Between the doors and the top cover of our tissue processor a gap shows the edge of the steel deck's underside. Please design the coloured strip that fills it across the whole front.

Datum: the deck's underside, the machine's middle plane, and the front edge of the side panels (x = 0, forward positive). The deck is 3 mm thick, and ends at x = 20 in front and at y = ±348 at the sides. It has three 4.2 mm holes at x = 13, y = 0 and ±220, reached from above. Two door pivots, M8 there, pass down through the strip's space at x = 11, y = ±342; they are fixed in the deck and must not be pushed sideways. The doors' top edges lie 19 mm below the deck. The top cover's front edge is at x = 27 at the sides, and its flanks are at y = ±353.

It carries nothing but a wiping hand. Xylene can drip on it. Quantity: 500 a year.

A long visible part with rounded ends and no load suits a thin moulded channel. It is ABS, injection moulded and then painted with two-pack polyurethane, because xylene attacks bare ABS.

The strip is 704 mm long, 22 mm wide and 17 mm deep, which leaves 2 mm over the doors. Its walls are 2.5 mm, and its open side faces the deck, where nobody sees it. The deck ends 1.5 mm short of the inside of the front and end walls, and xylene can run in through that slot, so the channel is painted inside as well. Three bosses stand under the deck's holes and take 3.5 mm thread-forming screws from above. They root in the channel's floor, so any sink mark faces the door tops and not the front. The sides have 1° of draft.

The pivot holes are 10 mm for an 8 mm thread. A 0.2 % spread in shrinkage moves a hole that is 342 mm from the middle by 0.7 mm. The 1 mm of play all round takes that up, and the pivots stay true. The gate is on the hidden rear side.

CAD program (CadQuery, mm):

```python
"""Trim strip, in the machine's coordinates: the front edge of the side panels is at x = 257 and the deck's underside at z = 1017, with z up."""

import math
import cadquery as cq

SIDES = (-1, 1)
PILOT = 2.8  # hole for a 3.5 thread-forming screw
HALF = 352
DECK_Z = 1017
PIVOT_X = 268
PIVOT_Y = 342
STRIP_Z, STRIP_X, STRIP_SCREWS = 1000, (259, 281), (-220, 0, 220)
STRIP_HOLE = 10  # ISO 273 coarse round the M8 pivot pins, for the long moulding's shrinkage

# the strip's open side, looking down into it
RIM = cq.Plane(origin=(sum(STRIP_X) / 2, 0, DECK_Z), xDir=(1, 0, 0), normal=(0, 0, -1))


def cones(points, d, length):
    """Drafted bosses, d across at the points and wider along the depth."""
    cone = cq.Solid.makeCone(d / 2, d / 2 + length * math.tan(math.radians(0.7)), length)
    return cq.Workplane(RIM).pushPoints(points).eachpoint(lambda loc: cone.moved(loc), True)


def pilots(points, depth, d=PILOT):
    """Cored holes for thread-forming screws."""
    cone = cq.Solid.makeCone(d / 2, d / 2 - depth * math.tan(math.radians(0.6)), depth)
    return cq.Workplane(RIM).pushPoints(points).eachpoint(lambda loc: cone.moved(loc), True)


def strip_form(inset):
    outline = (
        cq.Sketch()
        .rect(STRIP_X[1] - STRIP_X[0] - 2 * inset, 2 * (HALF - inset))
        .vertices()
        .fillet(3.5 - inset)
    )
    return cq.Workplane(RIM).placeSketch(outline).extrude(DECK_Z - STRIP_Z - inset, taper=1)


bosses = [(0, y) for y in STRIP_SCREWS]
pivot_holes = (
    cq.Workplane("XY", origin=(0, 0, STRIP_Z))
    .pushPoints([(PIVOT_X, s * PIVOT_Y) for s in SIDES])
    .circle(STRIP_HOLE / 2)
    .extrude(12, both=True)
)
strip = (
    strip_form(0)
    .cut(strip_form(2.5))
    .union(cones(bosses, 7, 16))
    .cut(pilots(bosses, 14.5))
    .cut(pivot_holes)
)

result = strip
```
